The top cross piece of a garden chair's back joins two wooden uprights, and the user grips it when folding or carrying the chair. The uprights are 23 mm wide and are centred 203.5 mm each side of the middle. Their flat front edges take the piece, and they are about 30 mm deep and open to tools from behind. Measured down from the uprights' tops, the next slat begins at 68 mm. The chair may be 500 mm wide at most. A sitter can push back with 410 N at the middle. The piece stands in sun and rain without a coating, and no fixing should show from the front. Yearly need: 5,000.

Teak stands the weather bare, and a planed strip needs only routing. The slat is 450 x 54 x 15. It runs 10 mm past each upright's outer face, so the hand finds a plain end with 12 mm corners. Long edges are eased to 2 mm.

At 410 N the middle sees 410 x 407 / 4 = 42 Nm, about 21 MPa. The thickness also has to hide the fixings. At each upright there is a blind 6 mm dowel hole, 11.5 deep, and a 2.5 mm pilot, 12 deep, for a screw from behind, which leaves 3 mm of wood in front. The dowel places the slat and the screw holds it while the glue sets. They are 20 mm apart, so together they also keep the slat from turning.

The part in FreeCAD (millimetres):

```python
"""Top slat."""

import FreeCAD as App
import Part
from FreeCAD import Vector

LEFT, RIGHT = -1, 1
SIDES = (LEFT, RIGHT)
EDGE_R = 2  # eased edges
FRAME_W = 430  # over the uprights
LEG_T = 23
SLAT_T = 15
SLAT_W = 40
TOP_SLAT_L, TOP_SLAT_W, TOP_SLAT_R = 450, 54, 12
FIXING_PITCH = 20  # from screw to dowel
DOWEL_D = 6
DOWEL_IN_SLAT = 10.5
PILOT_D = 2.5
PILOT_DEPTH = 12
GLUE_ROOM = 1  # under the end of a dowel
LONG_X = FRAME_W / 2 - LEG_T
SLAT_FIXINGS = [(SLAT_W - FIXING_PITCH) / 2, (SLAT_W + FIXING_PITCH) / 2]
TOP_FIXINGS = [TOP_SLAT_W - d for d in SLAT_FIXINGS]
BACK_FIXING_X = LONG_X + LEG_T / 2


def eased_board(length, width, radius, thickness):
    """A board lying on z = 0, with the edges of both faces eased."""
    board = Part.makeBox(length, width, thickness, Vector(-length / 2, -width, 0))
    corners = [e for e in board.Edges if e.BoundBox.ZLength > thickness / 2]
    board = board.makeFillet(radius, corners)
    rims = [e for e in board.Edges if e.BoundBox.ZLength < thickness / 2]
    return board.makeFillet(EDGE_R, rims)


TOP_SLAT = (TOP_SLAT_L, TOP_SLAT_W, TOP_SLAT_R, BACK_FIXING_X, TOP_FIXINGS)


def make_slat(length, width, radius, fixing_x, fixings):
    """The hidden face lies on z = 0, the upper edge on y = 0, which is 7 mm above the uprights' tops."""
    slat = eased_board(length, width, radius, SLAT_T)
    for y, d, depth in zip(fixings, (PILOT_D, DOWEL_D), (PILOT_DEPTH, DOWEL_IN_SLAT + GLUE_ROOM)):
        for side in SIDES:
            slat = slat.cut(Part.makeCylinder(d / 2, depth, Vector(side * fixing_x, -y, 0)))
    return slat


result = make_slat(*TOP_SLAT)
Part.show(result)
```
